Open holder for three AA cells (14.5 x 50.5 mm at most) on a toy robot. Datum: middle of its underside, y rearward, z up.

- Cell axes run along y at x = 0 and ±15.5, z = 8.35. Springs push 7 N a cell and need 3 mm.
- Contact plates 0.3 mm thick go on both end walls, held by 2.5 mm rivets on the cell axes. They must not turn.
- Front plates: a link plate 9 mm wide with round ends joins x = -15.5 and 0, and a terminal tag sits at x = 15.5. Rear plates: a like tag at x = -15.5, and at x = 15.5 the switch jaw, whose springy tongue grips the shut lever.
- Each tag is a 9 mm disc with a tail 2.8 mm wide, which points inward and 60 degrees down and has its eye 6.3 mm from the rivet. The jaw is tilted 18 degrees with the shut lever; from its rivet it reaches 7.2 mm inward, 4.5 mm outward and 4.6 mm down.
- Rear wall, x = 0: a switch lever, 0.8 x 4.6 mm with a 10 mm eye, turns on a 3 mm rivet. From the pivot it is 28 mm to the centre of its round tip and 30.3 mm to its end. It stops at 18 and 130 degrees, measured upward from +x, and takes a 20 N finger push.
- Adhesive pads hold the underside from y = -28 to -1, out to x = ±17.5.
- A 20 mm speaker hangs below at y = 15.
- A 6 x 4.5 mm battery plug passes out at the front.
- The floor is 29.6 mm below the rear end. If the robot rears, the holder must catch it within about 5 mm.

Cells go in and out by hand. 30,000 a year.

So many features in one piece, 30,000 times a year, call for a moulding. ABS gives lips that flex over the cells.

The bays are 14.6 mm wide between 0.9 mm dividers, and the body is 58 x 48 x 15.5 mm. Lips reach 0.6 mm over the outer cells and 0.4 mm over the middle one. Windows in the floor let the tool form them from below, so they need no slides. Notches in the side walls give fingers a grip.

Three springs load each end wall with 21 N, so these are 1.8 mm thick against 1.2 mm for the side walls and floor. A 0.5 mm step with fitted pockets keeps the plates from turning.

The lever lies in a 0.5 mm recess whose edges are its stops, with a buttress behind the open position. A boss outside restores 2.2 mm of wall at the pivot.

The tail is a channel 13 mm wide that hangs 25 mm down, leaving 4.7 mm to the floor. It also shields the speaker.

CAD program (CadQuery, mm):

```python
"""Cell holder."""

import math
import cadquery as cq

DRAFT = 0.6  # degrees, on moulded walls
LEAN = math.tan(math.radians(DRAFT))
PLAY = 0.2  # on the diameter of moulded running fits
CHAMFER, ROOT_R = 0.3, 0.4  # lead-ins, and the roots of moulded walls
CELL_D = 14.3
HOLDER_L = 58
HOLDER_H = 15.5
HOLDER_CORNER = 3.5
BAY_R, SIDE_WALL, END_WALL = 7.3, 1.2, 1.8
HOLDER_FLOOR, DIVIDER_T, DIVIDER_L, DIVIDER_OVER = 1.2, 0.9, 42, 1  # the dividers rise past the cells' axes
CELL_PITCH = 2 * BAY_R + DIVIDER_T
HOLDER_W = 2 * (CELL_PITCH + BAY_R + SIDE_WALL)
CELL_Z = HOLDER_FLOOR + CELL_D / 2
LIP_ANGLE, LIP_SPAN, SCALLOP = 26, (8.5, 25), (14, 4.5)  # 0.6 over the outer cells
MIDDLE_LIP_ANGLE, MIDDLE_LIP_L = 23, 14  # 0.4 over the middle cell, from each divider
WINDOW_X = 4  # from a cell's axis to the window under its lip
LEAD_WINDOW_X, LEAD_WINDOW = -CELL_PITCH / 2, (7, 7.5, 2.9)  # in the front wall's foot and the floor: the battery plug passes it
TAIL_H, TAIL_W, TAIL_DEPTH, TAIL_WALL = 25, 13, (5.5, 3.2), 1.6  # tail stop, 4.7 over the floor: it lands when the robot rears 8 degrees
EYELET_D = 2.5
EYELET_SEAT = (6, 0.3)
RIVET_PLAY = 0.1
EYELET_HOLE = EYELET_D + RIVET_PLAY
CONTACT_T, CONTACT_D = 0.3, 9
CRADLE, CRADLE_PLAY = 0.5, 0.1  # a step on each end wall, with a pocket for each plate
TAG_ANGLE = 60
TAG_L = 6.3
TAG_W = 2.8
LEVER_L, LEVER_W = 28, 4.6
LEVER_T, LEVER_EYE = 0.8, 10
LEVER_SHUT = 18
LEVER_OPEN = 130
LEVER_RECESS = LEVER_T - CONTACT_T  # the shut blade lifts the jaw's tongue by 0.3
LEVER_BUTTRESS = 10.5  # from the pivot: the open lever lies on it with its whole thickness
PIVOT_D = 3
PIVOT_HOLE, PIVOT_BOSS = PIVOT_D + RIVET_PLAY, (9, 0.9)  # 2.2 of wall bears the rivet
JAW_FOOT = 4.6
JAW_REACH = 7.2
CELLS = [(-CELL_PITCH, 1), (0, -1), (CELL_PITCH, 1)]  # x, and the end wall at which its minus pole and its spring lie
PLUS_EYELETS = [(x, -side) for x, side in CELLS if x]  # the middle cell's plus pole bears on the lever's pivot
EYELETS = CELLS + PLUS_EYELETS


def polar(radius, degrees):
    return radius * math.cos(math.radians(degrees)), radius * math.sin(math.radians(degrees))


def end_wall(side):
    """The inside of the holder's rear (1) or front (-1) wall, from the middle cell's axis; y is up."""
    return cq.Plane(origin=(0, side * (HOLDER_L / 2 - END_WALL), CELL_Z), xDir=(side, 0, 0), normal=(0, -side, LEAN))


def outer_wall(x, side, offset=0):
    """The outside of that wall, on a cell's axis."""
    return cq.Plane(origin=(x, side * (HOLDER_L / 2 + offset), CELL_Z), xDir=(1, 0, 0), normal=(0, side, 0))


def holder_outline():
    """The holder seen from its end; it is widest at the cells' axes."""
    half = HOLDER_W / 2
    foot, top = half - LEAN * CELL_Z, half - LEAN * (HOLDER_H - CELL_Z)
    points = [(-foot, 0), (foot, 0), (half, CELL_Z), (top, HOLDER_H), (-top, HOLDER_H), (-half, CELL_Z), (-foot, 0)]
    return cq.Sketch().polygon(points).vertices(">Y").fillet(HOLDER_CORNER).reset()


def lip_window(angle, start, end):
    """The room under a lip on the +x side of a cell at x = 0, open through the floor."""
    x, z = polar(BAY_R, angle)
    mid_x, mid_z = polar(BAY_R, angle / 2)
    span = (
        cq.Workplane("YZ")
        .polyline([(start - 1, 0), (end + 1, 0), (end + 0.2, HOLDER_H), (start - 0.2, HOLDER_H)])
        .close()
        .extrude(HOLDER_W)
    )
    return (
        cq.Workplane("XZ", origin=(0, HOLDER_L / 2, 0))
        .moveTo(BAY_R, CELL_Z)
        .threePointArc((mid_x, CELL_Z + mid_z), (x, CELL_Z + z))
        .lineTo(WINDOW_X + 1, CELL_Z + z)
        .lineTo(WINDOW_X, 0)
        .lineTo(BAY_R + LEAN * CELL_Z, 0)
        .close()
        .extrude(HOLDER_L)
        .intersect(span)
    )


def floor_windows():
    """Under the six lips, and at the front wall's foot for the leads."""
    lead_window = (
        cq.Sketch()
        .push([(LEAD_WINDOW_X, -HOLDER_L / 2)])
        .rect(LEAD_WINDOW[0], 2 * LEAD_WINDOW[1])
        .reset()
        .vertices()
        .fillet(0.8)
        .reset()
    )
    return (
        lip_window(LIP_ANGLE, *LIP_SPAN)
        .translate((CELL_PITCH, 0, 0))
        .mirror("XZ", union=True)
        .union(lip_window(MIDDLE_LIP_ANGLE, -MIDDLE_LIP_L / 2, MIDDLE_LIP_L / 2))
        .mirror("YZ", union=True)
        .union(cq.Workplane("XY").placeSketch(lead_window).extrude(LEAD_WINDOW[2], taper=DRAFT))
    )


def finger_room():
    """A notch through both side walls."""
    top = SCALLOP[0] / 2
    bottom = top - (CELL_Z - SCALLOP[1]) / math.tan(math.radians(65))
    return (
        cq.Workplane("YZ", origin=(-HOLDER_W, 0, 0))
        .polyline([(-bottom, SCALLOP[1]), (bottom, SCALLOP[1]), (top, CELL_Z), (-top, CELL_Z)])
        .close()
        .extrude(2 * HOLDER_W)
    )


def holder_lips():
    """Four arch from the side walls over the outer cells, and one from each divider over the middle cell."""
    tip_x, tip_z = polar(BAY_R, MIDDLE_LIP_ANGLE)
    back = BAY_R + DIVIDER_T
    outer_span = (
        cq.Workplane("YZ")
        .polyline([(LIP_SPAN[0], CELL_Z), (LIP_SPAN[1], CELL_Z), (LIP_SPAN[1] - 1, HOLDER_H), (LIP_SPAN[0] + 1, HOLDER_H)])
        .close()
        .extrude(HOLDER_W)
    )
    outer = (
        cq.Workplane("XZ", origin=(CELL_PITCH, HOLDER_L / 2, CELL_Z))
        .moveTo(BAY_R, 0)
        .lineTo(BAY_R + SIDE_WALL, 0)
        .threePointArc(polar(BAY_R + SIDE_WALL, LIP_ANGLE / 2), polar(BAY_R + SIDE_WALL, LIP_ANGLE))
        .lineTo(*polar(BAY_R, LIP_ANGLE))
        .threePointArc(polar(BAY_R, LIP_ANGLE / 2), (BAY_R, 0))
        .close()
        .extrude(HOLDER_L)
        .intersect(outer_span)
        .mirror("XZ", union=True)
    )
    foot, rise = MIDDLE_LIP_L / 2, HOLDER_H - CELL_Z
    top = foot - rise / math.tan(math.radians(82))
    middle_span = (
        cq.Workplane("YZ", origin=(0, 0, CELL_Z))
        .polyline([(-foot, 0), (foot, 0), (top, rise), (-top, rise)])
        .close()
        .extrude(HOLDER_W)
    )
    return (
        cq.Workplane("XZ", origin=(0, MIDDLE_LIP_L, CELL_Z))  # with a lead-in on top
        .moveTo(BAY_R, 0)
        .lineTo(back, 0)
        .lineTo(back - LEAN * (tip_z + 1), tip_z + 1)
        .lineTo(BAY_R + 0.2, tip_z + 1)
        .lineTo(tip_x, tip_z)
        .threePointArc(polar(BAY_R, MIDDLE_LIP_ANGLE / 2), (BAY_R, 0))
        .close()
        .extrude(2 * MIDDLE_LIP_L)
        .intersect(middle_span)
        .union(outer)
        .mirror("YZ", union=True)
    )


def cradle(side):
    """The step on an end wall. Each plate drops into its pocket, which holds it on its hole and keeps it from turning."""
    inside, top = CELL_PITCH + BAY_R + 0.3, HOLDER_H - CELL_Z - 0.2
    (eye_x, eye_y), tail = polar(TAG_L, -TAG_ANGLE), TAG_W / 2 + CRADLE_PLAY
    depth = 2 * CRADLE
    wall = cq.Workplane(end_wall(side)).workplane(offset=-CRADLE)
    step_h = CELL_Z - HOLDER_FLOOR
    step = wall.pushPoints([(0, -0.3 - step_h / 2)]).rect(2 * inside, step_h).extrude(depth)
    tag = (  # terminal tag
        wall.pushPoints([(-CELL_PITCH, 0)])
        .circle(CONTACT_D / 2 + CRADLE_PLAY)
        .extrude(depth)
        .pushPoints([(eye_x / 2 - CELL_PITCH, eye_y / 2)])
        .slot2D(TAG_L + 2 * tail, 2 * tail, -TAG_ANGLE)
        .extrude(depth)
        .polyline([
            (-CELL_PITCH, 0),
            (eye_x - CELL_PITCH, eye_y),
            (eye_x + tail - CELL_PITCH, eye_y),
            (eye_x + tail + 0.1 - CELL_PITCH, 0),
        ])
        .close()
        .extrude(depth)
    )
    step = step.cut(tag)
    if side < 0:
        pocket_d = CONTACT_D + 2 * CRADLE_PLAY
        link = wall.pushPoints([(CELL_PITCH / 2, 0)]).slot2D(CELL_PITCH + pocket_d, pocket_d).extrude(depth)  # link plate
        return step.cut(link)
    buttress = (
        wall.polyline([(-LEVER_BUTTRESS, -1), (0, -1), (0, top), (0.2 - LEVER_BUTTRESS, top)])
        .close()
        .extrude(depth)
    )
    left, right, foot = -JAW_REACH - CRADLE_PLAY, CONTACT_D / 2 + CRADLE_PLAY, -JAW_FOOT - CRADLE_PLAY
    jaw = (  # jaw
        wall.transformed(rotate=(0, 0, LEVER_SHUT), offset=(CELL_PITCH, 0, 0))
        .polyline([(left, foot), (right, foot), (right + JAW_FOOT / 2, 0), (left, JAW_FOOT)])
        .close()
        .extrude(depth)
    )
    return step.union(buttress).cut(jaw)


def lever_sweep():
    """The lever swings in this recess; its edges are the stops."""
    eye = LEVER_EYE / 2 + PLAY / 2
    width = LEVER_W + 0.06
    swept = (
        cq.Workplane(end_wall(1))
        .workplane(offset=-LEVER_RECESS)
        .pushPoints([(0, 0)])
        .circle(eye)
        .extrude(END_WALL)
    )
    for angle in (LEVER_SHUT, LEVER_OPEN):
        swept = swept.pushPoints([polar(LEVER_L / 2, angle)]).slot2D(LEVER_L + width, width, angle).extrude(END_WALL)
    return (
        swept.polyline([(0, 0), polar(LEVER_L, LEVER_SHUT), polar(LEVER_L, LEVER_OPEN)])
        .close()
        .extrude(END_WALL)
        .polyline([(0, 0), (0, eye), (-eye - 0.1, eye * 0.7), (-eye, 0)])
        .close()
        .extrude(END_WALL)
    )


def tail_stop():
    """A channel that hangs from the rear wall; it meets the floor long before the robot can tip, and guards the speaker."""
    rear, lean = HOLDER_L / 2, LEAN * TAIL_H
    sections = []
    for drop, inset, depth in zip((0, TAIL_H), (0, lean), TAIL_DEPTH):
        outer, inner = TAIL_W / 2 - inset, TAIL_W / 2 - TAIL_WALL + inset
        back, root = rear - inset, rear - TAIL_WALL + inset
        front = back - depth
        section = (
            cq.Sketch()
            .polygon([
                (-outer, front),
                (-inner, front),
                (-inner, root),
                (inner, root),
                (inner, front),
                (outer, front),
                (outer, back),
                (-outer, back),
                (-outer, front),
            ])
            .vertices(">>Y[-2]")
            .fillet(ROOT_R)
            .reset()
            .vertices(">Y")
            .fillet(TAIL_WALL)
            .reset()
        )
        sections.append(section.moved(cq.Location(cq.Vector(0, 0, -drop))))
    return cq.Workplane("XY").placeSketch(*sections).loft(ruled=True).faces("<Z").edges(">Y").fillet(0.6)


inside, end = CELL_PITCH + BAY_R, HOLDER_L / 2 - END_WALL
holder = cq.Workplane("XZ", origin=(0, HOLDER_L / 2, 0)).placeSketch(holder_outline()).extrude(HOLDER_L)
holder = holder.cut(
    cq.Workplane("XY", origin=(0, 0, CELL_Z)).rect(2 * inside, 2 * end).extrude(HOLDER_FLOOR - CELL_Z, taper=DRAFT)
)
end_top = end + LEAN * HOLDER_H
holder = holder.cut(
    cq.Workplane("YZ", origin=(-HOLDER_W / 2 - 1, 0, CELL_Z))
    .polyline([(-end, 0), (end, 0), (end_top, HOLDER_H), (-end_top, HOLDER_H)])
    .close()
    .extrude(HOLDER_W + 2)
)
holder = holder.cut(finger_room())
holder = holder.union(  # dividers
    cq.Workplane("XY", origin=(0, 0, HOLDER_FLOOR))
    .pushPoints([(-CELL_PITCH / 2, 0), (CELL_PITCH / 2, 0)])
    .rect(DIVIDER_T + LEAN * CELL_D, DIVIDER_L)
    .extrude(CELL_D / 2 + DIVIDER_OVER, taper=DRAFT)
)
holder = holder.union(holder_lips())
for side in (1, -1):
    holder = holder.union(cradle(side))
holder = holder.cut(lever_sweep()).cut(floor_windows()).union(tail_stop())

boss_r, boss_h = PIVOT_BOSS[0] / 2, PIVOT_BOSS[1]
boss = cq.Solid.makeCone(
    boss_r,
    boss_r - boss_h * math.tan(math.radians(10)),
    boss_h,
    cq.Vector(0, HOLDER_L / 2, CELL_Z),
    cq.Vector(0, 1, 0),
)
holder = (
    holder.union(cq.Workplane(obj=boss))
    .copyWorkplane(cq.Workplane(outer_wall(0, 1, boss_h)))
    .pushPoints([(0, 0)])
    .cskHole(PIVOT_HOLE, PIVOT_HOLE + 2 * CHAMFER, 90, END_WALL + boss_h)
)
for x, side in EYELETS:
    holder = (
        holder.copyWorkplane(cq.Workplane(outer_wall(x, side)))
        .pushPoints([(0, 0)])
        .hole(EYELET_SEAT[0], EYELET_SEAT[1])
        .copyWorkplane(cq.Workplane(outer_wall(x, side, -EYELET_SEAT[1])))
        .pushPoints([(0, 0)])
        .cskHole(EYELET_HOLE, EYELET_HOLE + 2 * CHAMFER, 90, END_WALL)
    )

result = holder
```
